- Job: the outer brake face of a prosthetic hand's wrist. The wearer turns and tilts the hand, and friction holds it.
- Datum: the ball's centre, x toward the elbow.
- Ball: 45 mm across, anodised aluminium. Its elbow end is open within 38° of its axis. It tilts 25° every way and turns without end.
- Forearm: a bore of 41.2 mm, open at x = 7, with a flat floor at x = 30.
- A hollow stud on the axis, 15.4 mm across from x = 23 to the floor and 10 mm ahead of that.
- Three M3 screws come through the floor from the elbow side and stand 6.5 mm past it, on a 23 mm circle at 60°, 180° and 300°.
- Load: springs press the ball on this part with 450 N, all the time.
- No grease; some sweat and dust get in. 100 a year.

The ball must slide under a steady 450 N without grease and without scratching its anodised skin, so I turn the seat from acetal. It is a 41 mm cylinder from x = 11 to 30 with a spherical cup of 22.5 mm radius. With the hand straight, the ball touches between radii of 13.8 and 19.6 mm, about 610 mm² seen along the axis: 450 / 610 = 0.74 MPa, low enough for a plastic that creeps.

The cup would meet the cylinder in a feather edge at x = 9.3. Ending at x = 11 leaves a rim 0.9 mm wide.

A 15.5 mm bore centres the seat on the stud. The three M3 threads are 7.5 mm deep for screws that enter 6.5. Their drill holes stop about 1.3 mm short of the cup, so the brake face stays whole. A 0.5 mm chamfer leads the back edge into the forearm's bore.

CAD program (CadQuery, mm):

```python
"""Wrist seat."""

import math
import cadquery as cq

PITCH = {2: 0.4, 2.5: 0.45, 3: 0.5, 4: 0.7, 6: 1}
BALL_R = 22.5
SEAT_R, SEAT_X = 20.5, (11, 30)
STUD_PCD = 23
STUD_NECK_D = 15.4
STUD_ANGLES = (60, 180, 300)


def polar(radius, angle):
    return (radius * math.cos(math.radians(angle)), radius * math.sin(math.radians(angle)))


STUD_SCREWS = [polar(STUD_PCD / 2, angle) for angle in STUD_ANGLES]
SEAT_TAP_L = 7.5


def make_wrist_seat():
    return (
        cq.Workplane("YZ", origin=(SEAT_X[0], 0, 0))
        .circle(SEAT_R)
        .extrude(SEAT_X[1] - SEAT_X[0])
        .faces(">X")
        .edges()
        .chamfer(0.5)
        .cut(cq.Workplane("YZ").sphere(BALL_R))
        .copyWorkplane(cq.Workplane("YZ", origin=(SEAT_X[1], 0, 0)))
        .pushPoints([(0, 0)])
        .hole(STUD_NECK_D + 0.1)
        .pushPoints(STUD_SCREWS)
        .hole(3, SEAT_TAP_L)
        .pushPoints(STUD_SCREWS)
        .hole(3 - PITCH[3], SEAT_TAP_L + 1)
    )


result = make_wrist_seat()
```
